Design the housing that holds one end of a lift shaft. Two such shafts swing through 45° to raise a deck, each time a cart is picked up or set down.

The shaft's axis runs parallel to a flat 10 mm steel bulkhead, 47 mm from its face. A bronze bush goes into the housing: 36.08 mm outside, with a 44 × 2 mm flange on the inner side and a 3 mm grease hole halfway along, facing away from the bulkhead. Between the shaft's shoulder and the chassis wall there are 34 mm along the axis. A tie rod passes 56 mm above the axis.

The worst housing takes 8 kN upward, with the hydraulics at relief pressure. The shaft is lowered in from above together with its housings, and tools reach them only from the side away from the bulkhead. 200 a year.

Everything must be fastened from one side, so two M10 screws run right through the block into the bulkhead. The block is milled from 6061-T6, 80 × 84 × 28 mm. About three quarters of the blank stays, so casting would save little.

The bore of 36 mm holds the bush by 0.08 mm of interference. It lies 47 mm from the mounting face, with 15 mm of metal on the far side. The 28 mm thickness and the 2 mm flange fit the 34 mm along the shaft.

The screw holes are 11 mm wide and lie 29 mm above and below the axis, which leaves 5.5 mm of wall to the bore. 8 kN at 47 mm tries to tip the block with 376 N m; the lower screw holds this with about 5 kN. The top ends 42 mm above the axis, 14 below the tie rod.

A 6 mm hole from the open side leads grease to the bush and takes the nipple.

CAD program (CadQuery, mm):

```python
"""Shaft block, drawn lying on its inner face: the shaft's axis is z, the bulkhead's face is at x = -47, and y is vertical on the vehicle."""

import cadquery as cq

CLEAR = {3: 3.4, 4: 4.5, 5: 5.5, 6: 6.6, 8: 9, 10: 11}  # ISO 273

SHAFT_OUT = 47
BLOCK_T = 28
BLOCK_HEIGHT = 84
BLOCK_NOSE = 33
BLOCK_SCREW = 29
BUSH_D = 36

SIDE_VIEW = "YZ"  # (y, z), with its normal along +x

screw_holes = (
    cq.Workplane(SIDE_VIEW, origin=(-SHAFT_OUT, 0, BLOCK_T / 2))
    .pushPoints([(-BLOCK_SCREW, 0), (BLOCK_SCREW, 0)])
    .circle(CLEAR[10] / 2)
    .extrude(SHAFT_OUT + BLOCK_NOSE)
)
nose_hole = (
    cq.Workplane(SIDE_VIEW, origin=(0, 0, BLOCK_T / 2))
    .circle(6 / 2)
    .extrude(BLOCK_NOSE)
)

block = (
    cq.Workplane("XY")
    .center((BLOCK_NOSE - SHAFT_OUT) / 2, 0)
    .rect(SHAFT_OUT + BLOCK_NOSE, BLOCK_HEIGHT)
    .extrude(BLOCK_T)
    .edges("|Z")
    .fillet(2)
    .cut(cq.Workplane("XY").circle(BUSH_D / 2).extrude(BLOCK_T))
    .cut(screw_holes)
    .cut(nose_hole)
)

result = block
```
